This is the top of a small outrunner's rotor, for motors that turn counter-clockwise seen from above. It carries the propeller. Heights are from the motor's underside, on its axis.

- Shaft: 2.02 mm, pressed in from below until its end stands at 16.6 mm. Its tip tapers to 1.6 mm over the last millimetre.
- Upper bearing: a 0.2 mm shim on it reaches 10.4 mm and carries this part.
- Coils: they reach 9.9 mm and need cooling air.
- Steel ring: 17.7 mm outside, 16.1 mm bore, top at 10.0 mm.
- Magnets: twelve arcs of 23 degrees, 1.25 mm thick, glued evenly spaced inside the ring with their tops at 9.2 mm.
- Propeller: 5 mm bore, hub 5 mm thick, held by an M5 x 0.8 nut that must not work loose.

It turns at up to 34,000 rpm. A landing may put 50 N sideways at the propeller's top. We need 9,000 a year.

At this speed everything must be concentric and light, so the bell is turned from aluminium 6061-T6, milled and anodised.

The roof is 1.2 mm thick and starts at 10.4 mm, 0.5 mm above the coils. Five windows open it toward the rim for air and leave spokes 1.9 mm wide.

Below the roof a 16.16 mm spigot is pressed into the ring. Under that, twelve teeth form a comb with slots of 23.6 degrees. They space the magnets without a jig.

The shaft's bore has a chamfered mouth and a flat floor at 16.6 mm, so the shaft is simply pressed home.

The propeller sits on a 7 mm hub at 13.4 mm. The 5 mm stub rises 10.1 mm above it, which leaves 5.1 mm for the nut over the propeller. The thread is right-hand: drag on a counter-clockwise propeller then tightens the nut. At the thread's start the knock gives 50 x 3.4 / 6 mm³ = 28 MPa.

CAD program (build123d, mm):

```python
"""Bell."""

from math import asin, atan2, cos, hypot, radians, sin, tan
from build123d import *

MOTOR_D = 17.7
TUBE_TOP = 9.6
STATOR_Z = 3.2
STATOR_H = 6
FLANGE_T = 0.6
SHIM_T = 0.2
SHAFT_D = 2
SHAFT_TOP = 16.6
RING_Z, RING_H, RING_BORE = 2.3, 7.7, 16.1
RING_TOP = RING_Z + RING_H
POLES = 12
MAGNET_ARC = 23
RING_PRESS = 0.06
SPIGOT_Z, SPIGOT_D, SPIGOT_BORE = STATOR_Z + STATOR_H, RING_BORE + RING_PRESS, 14.5
COMB_Z, COMB_D, COMB_PLAY = SPIGOT_Z - 1, RING_BORE - 0.1, 0.6  # twelve teeth under the spigot space the magnets, with that many degrees of play
SPIGOT_RAMP = (SPIGOT_Z + 0.05, SPIGOT_Z + 0.25)  # leads the ring from the comb onto the spigot
ROOF_Z, ROOF_TOP, ROOF_D = TUBE_TOP + FLANGE_T + SHIM_T, 11.6, 14.6
HUB_D, HUB_FOOT_D, HUB_TOP = 7, 8, 13.4
WINDOWS, WINDOW_R, WINDOW_CORNER, SPOKE_W = 5, 4.3, 1.3, 1.9
STUB_D = 5
STUB_TOP = 23.5
SHAFT_MOUTH = 0.2
SHAFT_DRILL = 1.85
REAMED_TOP = SHAFT_TOP - 0.5


def rim(arcs):
    """The face inside arcs (x, y, r) that are joined by their tangents, counter-clockwise; a negative r is a hollow."""
    spans = []
    for (x0, y0, r0), (x1, y1, r1) in zip(arcs, arcs[1:] + arcs[:1]):
        way = atan2(y1 - y0, x1 - x0) - asin((r1 - r0) / hypot(x1 - x0, y1 - y0))
        out = Vector(sin(way), -cos(way))
        spans.append((Vector(x0, y0) + out * r0, Vector(x1, y1) + out * r1))
    edges = [Edge.make_line(a, b) for a, b in spans]
    edges += [Edge.make_tangent_arc(b, b - a, c) for (a, b), (c, _) in zip(spans, spans[1:] + spans[:1]) if (c - b).length > 1e-6]
    return Face(Wire(edges))


BELL_PROFILE = [(0, STUB_TOP), (STUB_D / 2 - 0.5, STUB_TOP), (STUB_D / 2, STUB_TOP - 0.5), (STUB_D / 2, HUB_TOP), (HUB_D / 2, HUB_TOP), (HUB_D / 2, ROOF_TOP + 0.8),
                (HUB_FOOT_D / 2, ROOF_TOP), (ROOF_D / 2, ROOF_TOP), (MOTOR_D / 2, ROOF_Z + 0.1), (MOTOR_D / 2, RING_TOP), (SPIGOT_D / 2, RING_TOP),
                (SPIGOT_D / 2, SPIGOT_RAMP[1]), (COMB_D / 2, SPIGOT_RAMP[0]), (COMB_D / 2, COMB_Z), (SPIGOT_BORE / 2, COMB_Z), (SPIGOT_BORE / 2, ROOF_Z), (0, ROOF_Z)]


def bell_window():
    """One window between two spokes, open toward the rim."""
    half, inset = radians(180 / WINDOWS), SPOKE_W / 2 + WINDOW_CORNER
    corners = [(far, half - asin(inset / far)) for far in (WINDOW_R + WINDOW_CORNER, MOTOR_D / 2 + 1.5)]
    upper = [(far * cos(angle), far * sin(angle), WINDOW_CORNER) for far, angle in corners]
    return [(x, -y, r) for x, y, r in upper] + upper[::-1]


bore, notch = SHAFT_D / 2, tan(radians(MAGNET_ARC + COMB_PLAY) / 2)
with BuildPart() as part:
    with BuildSketch(Plane.XZ):
        Polygon(*BELL_PROFILE[::-1], align=None)
        Polygon((0, ROOF_Z), (bore + SHAFT_MOUTH, ROOF_Z), (bore, ROOF_Z + SHAFT_MOUTH), (bore, REAMED_TOP), (SHAFT_DRILL / 2, REAMED_TOP), (SHAFT_DRILL / 2, SHAFT_TOP),
                (0, SHAFT_TOP), align=None, mode=Mode.SUBTRACT)
    revolve(axis=Axis.Z)
    with BuildSketch(Plane.XY.offset(ROOF_Z)):
        with PolarLocations(0, WINDOWS):
            add(rim(bell_window()))
    extrude(amount=ROOF_TOP - ROOF_Z, mode=Mode.SUBTRACT)
    with BuildSketch(Plane.XY.offset(COMB_Z)):
        with PolarLocations(0, POLES):
            Polygon((1, notch), (1, -notch), (MOTOR_D, -MOTOR_D * notch), (MOTOR_D, MOTOR_D * notch), align=None)
    extrude(amount=SPIGOT_Z - COMB_Z, mode=Mode.SUBTRACT)

result = part.part
```
